- Fixed pin for the idler that tensions a robot's drive belt, inside the hull.
- Datum: inner face of the 3 mm hull wall, on the idler's axis.
- The wall has an upright slot, 6.6 mm wide and 18.6 mm long, reached from outside. The idler is set by sliding it there, then held fast.
- The idler is a bearing 12 x 32 x 15.9 mm, running on the belt's back. Its inner ring is 18 mm across, and only that ring may be touched.
- The belt's middle is 15.4 mm from the wall.
- Belt pull: 419 N at peak, bent by 11.15° on each side of the idler, so 162 N along the slot.
- Beyond 25 mm from the wall, a tray leaves 7.5 mm free above the axis.
- Dry, some gear grease; 20 needed yearly.

A pin with one shoulder is lathe work. I choose C45, because the bearing's seat is ground to 12.01 mm for a press fit.

The foot is 7.5 mm long, which puts the bearing's middle 15.45 mm from the wall, in line with the belt. It is 17 mm across: wide enough to bridge the slot, yet smaller than the inner ring, so the seals run free. A circlip in an 11.5 mm groove keeps the bearing on. The pin ends 26.5 mm from the wall, and at 6 mm radius it passes under the tray.

A blind hole from the foot takes an M6 screw through the slot. Clamped with 5 kN at a friction of 0.15, it holds 750 N against the 162 N. Bending at the shoulder is 162 N × 7.95 mm = 1.3 N·m, or 8 MPa in the hollow section.

The part in CadQuery (millimetres):

```python
"""Idler stub."""

import math
import cadquery as cq

COLLAR_D = 19
PRESS = 0.01
IDLER_BORE = 12
IDLER_W = 15.9
IDLER_FOOT = 7.5


def turned(points):
    """Revolves an outline of (diameter, z) about z."""
    return (
        cq.Workplane("XZ")
        .polyline([(d / 2, z) for d, z in points])
        .close()
        .revolve(360, (0, 0, 0), (0, 1, 0))
    )


def drilled(d, z, depth):
    """A blind hole down the axis from z, with its drill point; a negative depth runs up."""
    return turned([(0, z), (d, z), (d, z - depth), (0, z - depth - math.copysign(0.18 * d, depth))])


def solid_of(profile):
    return turned([(0, profile[0][1]), *profile, (0, profile[-1][1])])


IDLER_GROOVE = 11.5
CLIP_W = 1.1
END_THREAD = 16
IDLER_CLIP_Z = IDLER_FOOT + IDLER_W
IDLER_SEAT = IDLER_BORE + PRESS
STUB = [
    (16, 0),
    (17, 0.5),
    (17, IDLER_FOOT),
    (IDLER_SEAT, IDLER_FOOT),
    (IDLER_SEAT, IDLER_CLIP_Z + 2.6),
    (IDLER_BORE - 1, IDLER_CLIP_Z + 3.1),
]


def clip_groove(d, z):
    return turned([(d, z), (COLLAR_D, z), (COLLAR_D, z + CLIP_W), (d, z + CLIP_W)])


result = (
    solid_of(STUB)
    .cut(clip_groove(IDLER_GROOVE, IDLER_CLIP_Z))
    .cut(drilled(6, 0, -END_THREAD))
)
```
